A bevel pinion in a robot's wrist pushes its shaft rearward. The shaft's ball bearing sits deep in a bore, and something must pass that push to the reducer face that closes the bore.

1. Bore: 72.01 mm, straight, 177 mm deep from the reducer's face.
2. Bearing: 35 × 72 × 17 mm, at the bottom of the bore. Only its outer ring, outside about 63 mm diameter, may be touched.
3. The shaft, 36 mm across, turns in the middle at up to 1,160 rpm.
4. The reducer's face is flat from 44 mm diameter outward at this place.
5. Push: about 1.1 kN at peak, as a second gear's thrust reaches the bearing through the same shaft. The pinion may shift 0.1 mm at most.
6. The wrist's screws must not clamp the bearing.
7. Runs in grease. One per arm, 300 a year.

The gap from bearing to reducer is 177 - 17 = 160 mm. A tube bridges it, and its length is the one dimension that matters. No fixed length will do. At 159.9 mm it would leave 0.1 mm at nominal sizes, which already takes up the whole allowed shift, and a standard bearing may be up to 0.12 mm narrower than 17 mm, which would let the pinion shift 0.22 mm. That misses the need by up to 0.12 mm, before the bore's own depth tolerance.

So each sleeve is turned 161 mm long and then faced to fit its arm. Measure the arm's bore depth and bearing width before assembly, and face the sleeve to their difference less 0.05 mm, within 0.02 mm either way. That leaves 0.03 to 0.07 mm: the reducer's screws pull up metal to metal without squeezing the bearing, and the pinion stays within its 0.1 mm. Even a bore 0.5 mm too deep, with the narrowest bearing, takes only 177.5 - 16.88 - 0.05 = 160.57 mm. The model below is the finished sleeve at nominal sizes, 159.95 mm long.

It is turned from C45 tube. The push is tiny for the section: 1,100 N on 843 mm² is 1.3 MPa, so hardening would add nothing.

The inside is 64 mm, which keeps the end face on the outer ring alone and well away from the turning shaft. The outside is 71.9 mm. That slides down the long bore by hand yet leaves no room to sit askew on the ring. A 1 mm chamfer at each end helps it start; the end that is faced to fit gets its chamfer afterwards.

CAD program (build123d, mm):

```python
"""Bearing sleeve."""

import math
from types import SimpleNamespace as Sizes
from build123d import *

O = (0, 0)
PILOT_PLAY = 0.1
END_PLAY = 0.05  # keeps the reducer's screws from clamping the bearing
LEAD_IN = 0.5
J1_BEARING = Sizes(bore=120, d=150, wide=16, at=341)  # 6824
J4_REDUCER = Sizes(face=291, ring=261, output=250, rear=320, sleeve=70, collar=76, ratio=57)
J5_SHAFT = Sizes(d=36, bore=20, journal=35, race_end=36, seat=34, pinion=30, front=43, pinion_back=72, bearing=73, needles=48)
BEARINGS = {"6001": (12, 28, 8), "6302": (15, 42, 13), "6207": (35, 72, 17), "6911": (55, 80, 13),
            "6824": (J1_BEARING.bore, J1_BEARING.d, J1_BEARING.wide), "7405": (25, 80, 63)}
CUT = Mode.SUBTRACT


def point(way, level, at=O):
    u, v = at[:2]
    return Vector({"x": (level, u, v), "y": (u, level, v), "z": (u, v, level)}[way[-1]])


def outline(corners):
    """A face through (point, radius) corners, each rounded by its radius."""
    edges, ends = [], []
    for k, (here, radius) in enumerate(corners):
        back, ahead = ((corners[(k + step) % len(corners)][0] - here).normalized() for step in (-1, 1))
        half = math.radians(back.get_angle(ahead)) / 2
        run = radius / math.tan(half) if radius else 0
        ends.append((here + back * run, here + (back + ahead).normalized() * (radius / math.sin(half) - radius) if radius else None, here + ahead * run))
    for (start, middle, end), following in zip(ends, ends[1:] + ends[:1]):
        if middle is not None:
            edges.append(Edge.make_three_point_arc(start, middle, end))
        if (following[0] - end).length > 1e-6:
            edges.append(Edge.make_line(end, following[0]))
    return Face(Wire(edges))


def turned(way, profile, at=O, mode=Mode.ADD):
    """Revolves a profile of (radius, level) corners about the axis through a place."""
    face = outline([(point(way, c[1], (at[0] + c[0], at[1])), c[2] if len(c) > 2 else 0) for c in profile])
    return revolve(face, Axis(point(way, 0, at), point(way, 1)), mode=mode)


def stepped(start, *steps, lead=LEAD_IN):
    """The profile of a shaft from its start through (diameter, end) steps, with a lead-in on each outer corner."""
    radii, profile = [0, *(d / 2 for d, _ in steps), 0], [(0, start)]
    for k, (_, end) in enumerate(steps):
        before, r, after, c = *radii[k:k + 3], math.copysign(lead, end - start)
        profile += [(r - lead, start), (r, start + c)] if lead and r - before > 1.5 * lead else [(r, start)]
        profile += [(r, end - c), (r - lead, end)] if lead and r - after > 1.5 * lead else [(r, end)]
        start = end
    return profile + [(0, start)]


def shaft(way, start, *steps, at=O, lead=LEAD_IN):
    return turned(way, stepped(start, *steps, lead=lead), at)


def hollow(way, start, *steps, at=O):
    return turned(way, stepped(start, *steps, lead=0), at, CUT)


_, outside, wide = BEARINGS["6207"]
long = J4_REDUCER.output - J5_SHAFT.bearing - wide - END_PLAY  # nominal: turned 161 long, then faced to each arm's bore and bearing
with BuildPart() as sleeve:
    shaft("z", 0, (outside - PILOT_PLAY, long), lead=1)
    hollow("z", 0, (outside - 8, long))

result = sleeve.part
```
